Three jaws, 120° apart, slide in this regreasable head, which also closes an indoor gripper's air cylinder; 1,000 are needed a year. From its underside up, the jaws' 17.7 x 4.9 mm feet run at 9 mm under 11.94 mm necks, each taking 14 N m, three 5.8 mm thick levers rock on 4 x 24 mm pins 5.7 mm up and 13.8 mm out, with 565 N a pin, thrice that at worst, a 0.8 mm cover lies over the centre at 19 mm, and columns for 6 mm holes enter between the jaws 15 mm out. The rod has an 11.94 mm journal with a 12 x 1.5 O-ring and a 15.94 mm head running between -2.2 and 14.0 mm, the piston stops at -8.8 mm, and the cylinder offers a 43.8 mm register for a 41 x 1.5 O-ring, and, 27 mm out, an M4 screw under each jaw, 7.5 mm up, and a 3 mm dowel 20° from one. Midway between the jaws, 28 mm out, M5 screws with 8.5 mm heads come down past the head to mount the gripper, and 15° either side of one of them 4 mm round switches slide down into the cylinder, 27.6 mm out.

Everything hangs on the rod running true, so its 12 and 16 mm guides are bored in one chucking. The head is turned and milled from 6061-T6, then hard-anodised for the sliding faces.

- **Arms:** 34 mm wide, which holds a 24 mm pin between two 5 mm set screws.
- **Pockets:** 6 mm wide for the levers. Each pin bears on 6 mm of metal either side, at 565 / (2 × 4 × 6) = 12 MPa, or 35 MPa at worst.
- **T-guides:** 12 and 18 mm wide, under 6 mm thick lips that take the jaws' tipping load.
- **Spigot:** 43.7 mm across and 5 mm long. It centres the cylinder, and its 20 mm boss goes on down to stop the piston.
- **Grease port:** one M5 hole into a lever pocket; the room under the rod's head leads on to the other two.

The trade-off is the wall between pin bore and guide floor: 9 − 5.7 − 2 = 1.3 mm.

The model, in CadQuery:

```python
"""Body."""

import cadquery as cq
from math import hypot, radians, sqrt, tan

ARMS = (90, 210, 330)
VALLEYS = tuple((arm + 60) % 360 for arm in ARMS)
ROD_D = 12
PIVOT_R, PIVOT_Z = 13.8, 5.7  # lever pins, from the axis and above the body's underside
LEAD_IN = 0.3
DRILL_POINT, JIG_POINT = 140, 118
REAM_STOCK, REAM_RUNOUT = 0.2, 0.8
PITCH = {3: 0.5, 4: 0.7, 5: 0.8, 6: 1}
ROD_GLAND_D = 14.55
SPIGOT_GLAND_D = 41.4
GLAND_W = 2
REGISTER_D = 43.8
HEAD_D, HEAD_H, HEAD_EDGE = 79, 20, 0.4
ARM_W, ARM_CORNER_R, VALLEY_R = 34, 4, 8
WEB_R, WEB_H, WEB_BLEND_R = 23.5, 2.5, 10  # the webs that roof the bore between the arms
NECK_W, FOOT_W, FOOT_H, GUIDE_Z, GUIDE_EDGE = 12, 18, 5, 9, 0.2  # T-guides
CORNER_D, CORNER_Y, CORNER_FROM = 1.5, 8.6, 35  # reliefs in the guides' lower corners, only as deep as a cutter reaches
RECESS_D, RECESS_DEPTH, RECESS_BLEND_R = 20, 1, 2
HEAD_GUIDE_D, CHAMBER_FLOOR = 16, -2.5  # upper rod guide: three lands between the lever pockets
CHAMBER_D = HEAD_GUIDE_D + 2 * LEAD_IN
SPIGOT_D = REGISTER_D - 0.1  # spigot and register both grow in anodising
SPIGOT_H, SPIGOT_GLAND_Z = 5, -2.6
BOSS_D, BOSS_H, ROD_GLAND_Z = 20, 8.8, -4.5  # lower rod guide; its end is the piston's upper stop
POCKET_W, POCKET_LEAD_TO = 6, 19.1  # the sides have a lead-in; the end has none, and stops the laid-back lever well short of dead centre
POCKETS = ((0, 20.4, 1.9), (0, 9, CHAMBER_FLOOR))  # from, to, floor; the first seats the lever's hub for pinning, the second vents the room under the rod's head
RETAINER_R, RETAINER_D, RETAINER_DEPTH = 15, 6, 12  # holes for the columns of the optional part retainer; their depth
WINDOW_W, WINDOW_H, WINDOW_Z = 4.7, 8.5, 13.5
PIN_BORE_D = 4.02
GRUB_M = 5
PIN_SPOT_D, GREASE_SPOT_D, GRUB_SPOT_DEPTH, BLEND_RISE = 6, 5.4, 0.1, 1.2
GRUB_THREAD, GRUB_DRILL = 6.5, 8
GREASE_ARM, GREASE_R = ARMS[1], 23  # M5 grease and purge port
GREASE_D, GREASE_DEPTH = 2.5, 15.5
SCREW_R = 27
SCREW_M = 4
DOWEL_AT = 350
DOWEL_D = 3
DOWEL_DEPTH = 5.3
DOWEL_SLIP_D = DOWEL_D + 0.03
COVER_CORNER_R = 0.5


def turned(form, angle):
    """A form drawn along +x, turned about the axis."""
    return form.rotate((0, 0, 0), (0, 0, 1), angle)


def add_around(base, form, angles=ARMS):
    for angle in angles:
        base = base.union(turned(form, angle))
    return base


def cut_around(base, form, angles=ARMS):
    for angle in angles:
        base = base.cut(turned(form, angle))
    return base


def off_axis(edge):
    """The distance of an upright edge from the axis."""
    return hypot(edge.Center().x, edge.Center().y)


def on_flank(form, along):
    """Lay a hole into the left flank of an arm along +x, level with the lever pins."""
    return form.rotate((0, 0, 0), (1, 0, 0), -90).translate((along, ARM_W / 2, PIVOT_Z))


def tap_drill(thread):
    return thread - PITCH[thread]


def point_length(d, angle=DRILL_POINT):
    return d / 2 / tan(radians(angle / 2))


def turning(points):
    """A solid of revolution about the axis, from the (radius, z) corners of its half section."""
    return cq.Workplane("XZ").polyline(points).close().revolve(360, (0, 0, 0), (0, 1, 0))


def hole_form(*steps, point=DRILL_POINT, chamfered=None):
    """A stepped hole down from z = 0: (diameter, depth) for each step, a drill point, and a lead-in on one step."""
    outline, top = [(0, 0)], 0
    for k, (d, depth) in enumerate(steps):
        outline += [(d / 2 + LEAD_IN, -top), (d / 2, -top - LEAD_IN)] if k == chamfered else [(d / 2, -top)]
        outline.append((d / 2, -depth))
        top = depth
    return turning(outline + [(0, -top - point_length(d, point))])


def dowel_hole(d, depth):
    return hole_form((d, depth), (round(d) - REAM_STOCK, depth + REAM_RUNOUT), chamfered=0)


def grub_hole(spot_d):
    """A spotted M5 hole in a flank; the spot starts above the flank, where a valley's blend rises."""
    spot = hole_form((spot_d, BLEND_RISE + GRUB_SPOT_DEPTH), point=JIG_POINT).translate((0, 0, BLEND_RISE))
    return hole_form((GRUB_M, GRUB_THREAD), (tap_drill(GRUB_M), GRUB_DRILL), point=JIG_POINT).union(spot)


def pocket_mouth():
    """The lead-in along a lever pocket's sides; z = 0 is the guide's floor."""
    width = POCKET_W + 2 * LEAD_IN
    return (
        cq.Workplane()
        .center(POCKET_LEAD_TO / 2, 0)
        .slot2D(POCKET_LEAD_TO + width, width)
        .extrude(2 * LEAD_IN, both=True)
        .faces("<Z")
        .edges()
        .chamfer(2 * LEAD_IN)
    )


def guide_mouth(width):
    """Two points on the lead-in at which a guide's wall meets the arm's end, the outer one first."""
    start = sqrt((HEAD_D / 2) ** 2 - (width / 2) ** 2) - HEAD_EDGE
    return [(start + 2, width / 2 + 2), (start, width / 2)]


def gland(face_d, floor_d, z, width=GLAND_W):
    """The corners of an O-ring groove, going upward."""
    return [(face_d / 2, z - width / 2), (floor_d / 2, z - width / 2), (floor_d / 2, z + width / 2), (face_d / 2, z + width / 2)]


def recess_form():
    """A disc that blends into three arms: the top cover's recess."""
    arm = (
        cq.Workplane()
        .box(RECESS_D, NECK_W, RECESS_DEPTH, centered=(False, True, False))
        .edges("|Z")
        .fillet(NECK_W / 2 - COVER_CORNER_R)
    )
    form = add_around(cq.Workplane().circle(RECESS_D / 2).extrude(RECESS_DEPTH), arm)
    return form.edges("|Z").filter(lambda e: off_axis(e) < RECESS_D / 2 + 1).fillet(RECESS_BLEND_R)


def head_form(height, webs):
    """The three arms, with webs between them or with round valleys."""
    arm = cq.Workplane().box(HEAD_D, ARM_W, height, centered=(False, True, False))
    form = add_around(cq.Workplane(), arm).intersect(cq.Workplane().circle(HEAD_D / 2).extrude(height))
    if webs:
        web = cq.Workplane().box(WEB_R, ARM_W, height, centered=(False, True, False))
        form = add_around(form, web, VALLEYS)
    form = form.edges("|Z").filter(lambda e: off_axis(e) > HEAD_D / 2 - 1).fillet(ARM_CORNER_R)
    return form.edges("|Z").filter(lambda e: off_axis(e) < WEB_R + 2).fillet(WEB_BLEND_R if webs else VALLEY_R)


# Head and webs
body = head_form(HEAD_H, webs=False).faces(">Z").edges().chamfer(HEAD_EDGE)
body = body.union(head_form(WEB_H, webs=True)).faces("<Z").edges().chamfer(LEAD_IN)

# Spigot: it centres the cylinder, roofs its bore and carries the rod's boss
body = body.union(turning([
    (0, -BOSS_H), (BOSS_D / 2 - LEAD_IN, -BOSS_H), (BOSS_D / 2, LEAD_IN - BOSS_H), (BOSS_D / 2, -SPIGOT_H),
    (SPIGOT_D / 2 - LEAD_IN, -SPIGOT_H), (SPIGOT_D / 2, LEAD_IN - SPIGOT_H),
    *gland(SPIGOT_D, SPIGOT_GLAND_D, SPIGOT_GLAND_Z), (SPIGOT_D / 2, 0), (0, 0),
]))

# The rod's two guides and the lever chamber
body = body.cut(turning([
    (0, -BOSS_H), (ROD_D / 2 + LEAD_IN, -BOSS_H), (ROD_D / 2, LEAD_IN - BOSS_H), *gland(ROD_D, ROD_GLAND_D, ROD_GLAND_Z),
    (ROD_D / 2, CHAMBER_FLOOR - LEAD_IN), (ROD_D / 2 + LEAD_IN, CHAMBER_FLOOR), (HEAD_GUIDE_D / 2, CHAMBER_FLOOR),
    (HEAD_GUIDE_D / 2, GUIDE_Z - LEAD_IN), (CHAMBER_D / 2, GUIDE_Z), (CHAMBER_D / 2, HEAD_H), (0, HEAD_H),
]))

# The top cover's recess
body = body.cut(recess_form().translate((0, 0, HEAD_H - RECESS_DEPTH)))

# T-guides
half = [(FOOT_W / 2, GUIDE_Z), (FOOT_W / 2, GUIDE_Z + FOOT_H), (NECK_W / 2, GUIDE_Z + FOOT_H),
        (NECK_W / 2, HEAD_H - GUIDE_EDGE), (NECK_W / 2 + GUIDE_EDGE, HEAD_H)]
guide = cq.Workplane("YZ").polyline(half + [(-y, z) for y, z in reversed(half)]).close().extrude(HEAD_D)
body = cut_around(body, guide)
for width, height in ((NECK_W, HEAD_H), (FOOT_W, FOOT_H)):
    mouth = guide_mouth(width)
    lead_in = (
        cq.Workplane(origin=(0, 0, GUIDE_Z))
        .polyline(mouth + [(x, -y) for x, y in reversed(mouth)])
        .close()
        .extrude(height)
    )
    body = cut_around(body, lead_in)
corners = (
    cq.Workplane("YZ", origin=(CORNER_FROM, 0, GUIDE_Z))
    .pushPoints([(CORNER_Y, 0), (-CORNER_Y, 0)])
    .circle(CORNER_D / 2)
    .extrude(HEAD_D / 2 - CORNER_FROM)
)
body = cut_around(body, corners)

# Lever pockets
for start, end, floor in POCKETS:
    pocket = (
        cq.Workplane(origin=((start + end) / 2, 0, floor))
        .slot2D(end - start + POCKET_W, POCKET_W)
        .extrude(GUIDE_Z - floor)
    )
    body = cut_around(body, pocket)
body = cut_around(body, pocket_mouth().translate((0, 0, GUIDE_Z)))
body = (
    body.copyWorkplane(cq.Workplane(origin=(0, 0, HEAD_H)))
    .polarArray(RETAINER_R, VALLEYS[0], 360, len(VALLEYS))
    .cskHole(RETAINER_D, RETAINER_D + 2 * GUIDE_EDGE, 90, RETAINER_DEPTH)
)
window = cq.Workplane("YZ", origin=(RETAINER_R, 0, WINDOW_Z)).slot2D(WINDOW_H, WINDOW_W, 90).extrude(WEB_R - RETAINER_R)
body = cut_around(body, window, VALLEYS)
pin_bore = cq.Workplane("XZ", origin=(PIVOT_R, ARM_W / 2, PIVOT_Z)).circle(PIN_BORE_D / 2).extrude(ARM_W)
body = cut_around(body, pin_bore)
body = cut_around(body, on_flank(grub_hole(PIN_SPOT_D), PIVOT_R).mirror("XZ", union=True))

# Grease port, into a lever pocket
for form in (grub_hole(GREASE_SPOT_D), hole_form((GREASE_D, GREASE_DEPTH), point=JIG_POINT)):
    body = body.cut(turned(on_flank(form, GREASE_R), GREASE_ARM))

# Threads for the cylinder's screws, and the hole for its dowel
body = cut_around(body, cq.Workplane(origin=(SCREW_R, 0, 0)).circle(SCREW_M / 2).extrude(GUIDE_Z))
dowel = dowel_hole(DOWEL_SLIP_D, DOWEL_DEPTH).rotate((0, 0, 0), (1, 0, 0), 180).translate((SCREW_R, 0, 0))
body = body.cut(turned(dowel, DOWEL_AT))

result = body
```
